A 280 kg circuit breaker rolls on four wheels along two rails. On each side, one bar carries two wheels and joins the ends of the truck's front and rear sills. That makes 1000 bars a year.

- Heights count from the top of the rails.
- Wheel axles: 12 mm stubs at height 18 mm, 628 mm apart, each clamped through the bar by a nut on its inner side.
- The middle of the rail is 18 mm outside the bar's outer face.
- The sills are folded from 4 mm steel and butt against the bar's inner face. Their outer faces are 668 mm apart, and they reach from height 8 to 82 mm. Their upper outside corner has a radius of 8 mm.
- On uneven rails two wheels may carry the whole breaker.
- The bar must stay above the rails' top.
- Condensation occurs.

The wheels sit outboard, so their load twists the bar more than it bends it. Two wheels may carry everything: 280 × 9.81 / 2 = 1370 N each, at 18 + 4 = 22 mm from the bar's middle plane. With 8 mm steel, and the axle's hole taken off the 78 mm height, the shear stress is 3 × 1370 × 22 / (65.8 × 8²) = 21 MPa.

Each axle is only 20 mm from the bar's end, where the sill is welded on. The load passes straight into the sill, and the long middle of the bar does little.

The bar is a flat laser-cut piece of S235, 668 mm long. Its upper corners have the sills' 8 mm radius, so it closes their ends flush. Its lower edge stays 4 mm above the rails' top.

The two 12.2 mm holes are drilled, for a close fit on the 12 mm stubs. Zinc plating protects the steel from condensation.

The model, in OpenSCAD:

```openscad
// Carriage bar. z = 0 is 4 mm below the rails' top, where the wheels' flanges end.

$fn = 96;

BACK_Y = -130;
PAN_Z = 146;
PAN_H = 60;
PAN_Y = 530;
CARRIAGE_Z = 12;
CARRIAGE_LIP = 4;
SILL_T = 4;
SIDE_BAR_T = 8;
CARRIAGE_TOP = PAN_Z - PAN_H;
WHEEL_FLANGE_D = 44;
AXLE_D = 12;
WHEELS_AT = [for (y = [-114, 514]) [y, WHEEL_FLANGE_D / 2]];

rear = BACK_Y - CARRIAGE_LIP;
front = PAN_Y + CARRIAGE_LIP;

// A circle of radius r that touches both sides of the corner at (u, v);
// the signs su and sv point into the outline.
module corner(u, v, r, su, sv) {
    translate([u + su * r, v + sv * r]) circle(r);
}

module outline() {
    hull() {
        corner(rear, CARRIAGE_Z - 4, 2, 1, 1);
        corner(front, CARRIAGE_Z - 4, 2, -1, 1);
        corner(front, CARRIAGE_TOP, 2 * SILL_T, -1, -1);
        corner(rear, CARRIAGE_TOP, 2 * SILL_T, 1, -1);
    }
}

module bar() {
    rotate([90, 0, 90])
        linear_extrude(SIDE_BAR_T, center = true)
            difference() {
                outline();
                for (p = WHEELS_AT)
                    translate(p) circle(d = AXLE_D + 0.2);
            }
}

bar();
```
